This is the hard centre of a toy's wheel, pressed by thumb onto a 2 mm steel axle whose end is knurled to 2.1 mm over 3.5 mm. Measured inwards from the wheel's outer face, the frame's plate stands at 11.3 mm, and the axle should stop at 1.2 mm. A soft tyre of 26 mm, 8 mm wide, goes round it: its bore is 19.8 mm, with a recess of 20.8 mm in the outer 1.2 mm, a groove of 21.4 mm from 5.8 to 7 mm, a lip of 18.2 mm bore behind that, and two slots 2 mm wide for driving. At 9.5 mm a rubber band of 1.2 mm cord may drive the wheel at 3 mm pitch radius. The load is 4 N. All wheels are to be alike, and 200,000 are needed a year.

Tyre seat, axle grip and pulley in one piece call for moulding, and PP gives a little when the knurl goes in.

The bore guides the axle at 2.2 mm, then grips it at 1.99 mm over the last 4 mm and ends on a 1.2 mm floor. The boss is 10.9 mm long, which leaves 0.4 mm to the plate. Near its end lies the V groove, with a floor of 2.4 mm radius and 1.3 mm deep, so the cord sits below the flanges.

The seat is 20.2 mm, 2% over the tyre's bore. A 21.4 mm bead with a sloped inner edge keeps the tyre on, and two ribs 0.5 mm high turn it. Seat and groove both need slides.

The face is 1.2 mm thick with six windows, and a 0.8 mm rib stands behind each spoke. Dimples and a ring imitate wheel nuts and a cap.

The part in CadQuery (millimetres):

```python
"""Wheel hub. The bore guides the axle, grips its knurl near the floor, and stops it there."""

import math
import cadquery as cq

PLY = 2
ROD_D = 2
KNURL_D = 2.1
PRESS_BORE = ROD_D - 0.01  # the knurl's crests sink 0.055 a side: a wheel goes on with a thumb's force, about 40 N
LEAD_IN = 0.3
END_PLAY = 0.4  # between a hub and its plate
DRAFT = 1
ROOT_R = 0.4  # inside corners of mouldings
CASE_T = 18.8
FRONT_IN = CASE_T / 2
FRONT_OUT = FRONT_IN + PLY
FRONT_AXLE_L = 43
HUB_FACE_D, HUB_SEAT_D, HUB_FACE_T, HUB_RIM_T, HUB_RIM_L = 20.8, 20.2, 1.2, 1, 7
BEAD_D, BEAD_W = 21.4, 1.2  # round the rim's inner end: it lies in a groove of the tyre and keeps it on
HUB_GRIP_L, HUB_FLOOR, HUB_FLOOR_EDGE = 4, 1.2, 0.2
HUB_BORE = KNURL_D + 0.1  # leads the knurl to its seat
HUB_PULLEY_R, HUB_FLANGE_T = 2.4, 0.5  # the boss ends in a pulley, so any wheel can take the band
HUB_RIB_T, HUB_RIB_H = 0.8, 2.5
SPOKES, SPOKE_W, WINDOW_IN_R, WINDOW_OUT_R, SPOKE_R = 6, 2.6, 4.3, 8.5, 0.9
NUT_RING_R, NUT_DIMPLE_D, CAP_RING = 3.1, 1, (1.2, 1.8)
MARK_DEPTH = 0.4
KEYS, KEY_W, KEY_H = 2, 2, 0.5  # ribs on the rim that key into the tyre
FRONT_TRACK = FRONT_AXLE_L / 2 + HUB_FLOOR
HUB_BOSS_L = FRONT_TRACK - FRONT_OUT - END_PLAY
BAND_FLOOR_W, BAND_DEPTH, BAND_FLARE = 1.2, 1.3, 0.3  # the pulley's V groove is deeper than the cord
BAND_ON_AXLE = FRONT_OUT + END_PLAY + HUB_FLANGE_T + BAND_FLARE + BAND_FLOOR_W / 2


def lean(height, angle=DRAFT):
    return height * math.tan(math.radians(angle))


def tyre_keys():
    return (
        cq.Workplane("XY", origin=(0, 0, -HUB_FACE_T))
        .polarArray(HUB_SEAT_D / 2, 0, 360, KEYS)
        .rect(2 * KEY_H, KEY_W)
        .extrude(HUB_FACE_T + BEAD_W - HUB_RIM_L)
        .edges("|Z")
        .fillet(0.2)
    )


seat_r, bead_r, flange_r = HUB_SEAT_D / 2, BEAD_D / 2, HUB_PULLEY_R + BAND_DEPTH
grip_end, band, keys = -HUB_FLOOR - HUB_GRIP_L, BAND_ON_AXLE - FRONT_TRACK, tyre_keys()
floor, mouth = BAND_FLOOR_W / 2, BAND_FLOOR_W / 2 + BAND_FLARE
windows = (
    cq.Sketch()
    .circle(WINDOW_OUT_R)
    .regularPolygon(WINDOW_IN_R / math.cos(math.pi / SPOKES), SPOKES, angle=180 / SPOKES, mode="s")
    .parray(WINDOW_OUT_R / 2, 0, 360, SPOKES)
    .rect(WINDOW_OUT_R + SPOKE_W, SPOKE_W, mode="s")
    .reset()
    .vertices()
    .fillet(SPOKE_R)
)
section = [
    (0, 0), (0, -HUB_FLOOR), (PRESS_BORE / 2 - HUB_FLOOR_EDGE, -HUB_FLOOR), (PRESS_BORE / 2, -HUB_FLOOR - HUB_FLOOR_EDGE), (PRESS_BORE / 2, grip_end),
    (HUB_BORE / 2, grip_end - LEAD_IN), (HUB_BORE / 2 + lean(HUB_BOSS_L + grip_end), LEAD_IN - HUB_BOSS_L), (HUB_BORE / 2 + LEAD_IN, -HUB_BOSS_L),
    (flange_r, -HUB_BOSS_L), (flange_r, band - mouth), (HUB_PULLEY_R, band - floor), (HUB_PULLEY_R, band + floor), (flange_r, band + mouth),
    (flange_r + lean(-band - mouth - HUB_FACE_T), -HUB_FACE_T), (seat_r - HUB_RIM_T - lean(HUB_RIM_L), -HUB_FACE_T), (seat_r - HUB_RIM_T, -HUB_RIM_L),
    (seat_r, -HUB_RIM_L), (bead_r, bead_r - seat_r - HUB_RIM_L), (bead_r, BEAD_W - HUB_RIM_L), (seat_r, BEAD_W - HUB_RIM_L),
    (seat_r, -HUB_FACE_T), (HUB_FACE_D / 2, -HUB_FACE_T), (HUB_FACE_D / 2, -LEAD_IN), (HUB_FACE_D / 2 - LEAD_IN, 0),
]
hub = (
    cq.Workplane("XZ")
    .polyline(section)
    .close()
    .revolve(360, (0, 0, 0), (0, 1, 0))
    .edges("%CIRCLE")
    .filter(lambda e: ROD_D < e.radius() < seat_r - LEAD_IN and round(e.Center().z, 3) == -HUB_FACE_T)
    .fillet(ROOT_R)
    .union(keys)
)
# a rib behind each spoke
ribs = (
    cq.Workplane("XY", origin=(0, 0, -HUB_FACE_T))
    .polarArray((HUB_PULLEY_R + seat_r - HUB_RIM_T / 2) / 2, 0, 360, SPOKES)
    .rect(seat_r - HUB_RIM_T / 2 - HUB_PULLEY_R, HUB_RIB_T)
    .extrude(-HUB_RIB_H, taper=DRAFT)
)
hub = hub.union(ribs).cut(cq.Workplane("XY").placeSketch(windows).extrude(-HUB_FACE_T - ROOT_R))
# mock wheel nuts and centre cap
nuts = (
    cq.Workplane("XY")
    .polarArray(NUT_RING_R, 180 / SPOKES, 360, SPOKES)
    .circle(NUT_DIMPLE_D / 2)
    .extrude(-MARK_DEPTH)
)
cap = cq.Workplane("XY").circle(CAP_RING[1]).circle(CAP_RING[0]).extrude(-MARK_DEPTH)

result = hub.cut(nuts).cut(cap)
```
